Design the outer wall of the truck at each end of a saw's bridge; 120 a year. Datum: the drive shaft's axis, y to the rear, z up.

- A bearing hub bolts on from outside: spigot 199.4, flange 250, six M8 on a 226 circle, one straight above the axis. Its pinion, 186 over the teeth, goes in through the wall.
- The truck's roof meets it at z 133, from y -534 to 316. End walls meet the inner face at both ends, down to z -42.
- Two saddles bolt to the inner face with M12 screws: y -384, -324, 141 and 201, each at z 33 and 88.
- A hood needs M8 threads at y -464 and 256, z 100.
- The rail runs 3 inside the wall. Its slurry guard ends at z -47 and should be overlapped.

The roof carries the weight. The pinion pushes with up to 2 kN along the rail.

Everything this wall does lies in one plane, so it is one flat plate, laser-cut from 15 mm S235 with the bore and the saddle holes in the same cut. The eight M8 holes are drawn at 8, the thread's outside diameter, and must not be cut so. The laser only marks their centres; they are then drilled 6.8 and tapped, as 6.8 is less than half the plate's thickness and too small to cut cleanly. Fifteen millimetres gives the M8 screws nearly two diameters of thread, and the plate welds readily to roof and end walls.

The bore is 200. The pinion passes with 7 to spare all round, and the hub's spigot has 0.6 of play.

The lower edge lies at z -72, which overlaps the rail's slurry guard by 25. That is too high for the hub, whose flange reaches 125 below the axis. So the edge drops to z -135 in a belly 180 wide at the bottom, with sloping sides. This leaves 10 outside the flange and 18 of steel under the lowest M8 hole. Above, the plate ends under the roof at z 133, 8 clear of the flange.

The saddle holes are 13.5 for M12, so the truck can be set before the screws are tightened.

The model, in OpenSCAD:

```openscad
// Truck cheek. The drive shaft's axis lies at y -66, z 0; x 0 is the middle of the plate's thickness.

$fn = 96;

CLEAR_12 = 13.5;  // clearance hole

MODULE = 3;
TOOTH = PI * MODULE;
SHAFT_Y = -7 * TOOTH;  // the drive shaft's axis
TRUCK_FRONT = -600;
TRUCK_REAR = 250;
TRUCK_TOP = 143;
CHEEK_T = 15;
CHEEK_LOW = -72;
WALL_T = 10;
SADDLE = [150, 150, 20];
SADDLE_Y = [-420, 105];
SADDLE_Z = TRUCK_TOP - WALL_T - SADDLE[0];
SADDLE_BOLTS = [for (y = [-30, 30], z = [50, 105]) [y, z]];
HUB_PILOT = 200;
HUB_SCREWS = [for (k = [0:5]) 226 / 2 * [sin(60 * k), cos(60 * k)]];
HOOD_Y = [-505, 165];
HOOD_LUG_Z = 100;

belly = [for (p = [[-170, CHEEK_LOW], [-90, -135], [90, -135], [170, CHEEK_LOW]]) p + [SHAFT_Y, 0]];

module circles(points, d) {
    for (p = points)
        translate(p)
            circle(d = d);
}

module profile() {
    difference() {
        polygon(concat(
            [[TRUCK_FRONT, CHEEK_LOW]],
            belly,
            [[TRUCK_REAR, CHEEK_LOW], [TRUCK_REAR, TRUCK_TOP - WALL_T], [TRUCK_FRONT, TRUCK_TOP - WALL_T]]
        ));
        translate([SHAFT_Y, 0]) {
            circle(d = HUB_PILOT, $fn = 192);  // the pinion goes in through it
            circles(HUB_SCREWS, 8);  // M8
        }
        for (y = SADDLE_Y)
            translate([y, SADDLE_Z])
                circles(SADDLE_BOLTS, CLEAR_12);
        circles([[HOOD_Y[0] - 25, HOOD_LUG_Z], [HOOD_Y[1] + 25, HOOD_LUG_Z]], 8);  // M8
    }
}

rotate([90, 0, 90])
    linear_extrude(height = CHEEK_T, center = true)
        profile();
```
